People carry the jack by hand before it goes into the press, and it can weigh up to 15 kg. We want a carrying handle that stays on and hangs out of the way afterwards.

The jack's body is a 112 mm cylinder. On either side is a boss 12 across, and the bosses' outer faces are 120 apart. In each sits a 4 mm pin with a 7.2 head, leaving 2.4 between boss and head. With the ram down, the jack's top is 63 above the pins, and in the press the head lies right on it, so the handle can't stay up. A gauge beside the body comes to within 64 of the jack's axis, a little below the pins. Painted steel all round; 1,500 a year.

A flat strip bent into a half round does this without dies: DC01, 11 wide and 2 thick, laser-cut with its holes, rolled and painted.

Two millimetres leaves 0.2 free on either side between boss and pin head, so it swings easily. The inside radius is 60.2, just over the bosses, and the outside comes to 62.2, short of the gauge. The holes are 4.4 for the 4 mm pins, and the ends are rounded about them.

Straight legs of 24.5 lead into the arch. Upright, its inside is 84.7 above the pins, which leaves about 22 mm over the jack's top for fingers: snug, and to be tried with gloves. Let go, it drops behind the body and comes to rest against it at 45°, well below the head.

How far the thin arch flexes under 15 kg is to be tried.

The model, in CadQuery:

```python
"""Bail. It swings about X, the pins' axis, and is drawn lying flat: +Y is up when it stands upright."""

from math import cos, radians, sin
import cadquery as cq

SHELL_D = 112
BAIL_W = 11
BAIL_T = 2
BAIL_HOLE = 4.4
BAIL_HANG = 45
BAIL_PLAY = 0.2
BOSS_H = 4
BAIL_R = SHELL_D / 2 + BOSS_H + BAIL_PLAY
BAIL_LEG = (SHELL_D / 2 + BAIL_W / 2 * sin(radians(BAIL_HANG))) / cos(radians(BAIL_HANG)) - BAIL_R

profile = (
    cq.Workplane("YZ")
    .moveTo(BAIL_R, 0)
    .slot2D(2 * BAIL_R + BAIL_W, BAIL_W)
    .moveTo(0, 0)
    .circle(BAIL_HOLE / 2)
    .extrude(SHELL_D, both=True)
)

bail = (
    cq.Workplane("XY")
    .center(0, BAIL_LEG - BAIL_R)
    .slot2D(4 * BAIL_R + 2 * BAIL_T, 2 * (BAIL_R + BAIL_T), 90)
    .slot2D(4 * BAIL_R, 2 * BAIL_R, 90)
    .extrude(BAIL_W / 2, both=True)
    .intersect(profile)
)

result = bail
```
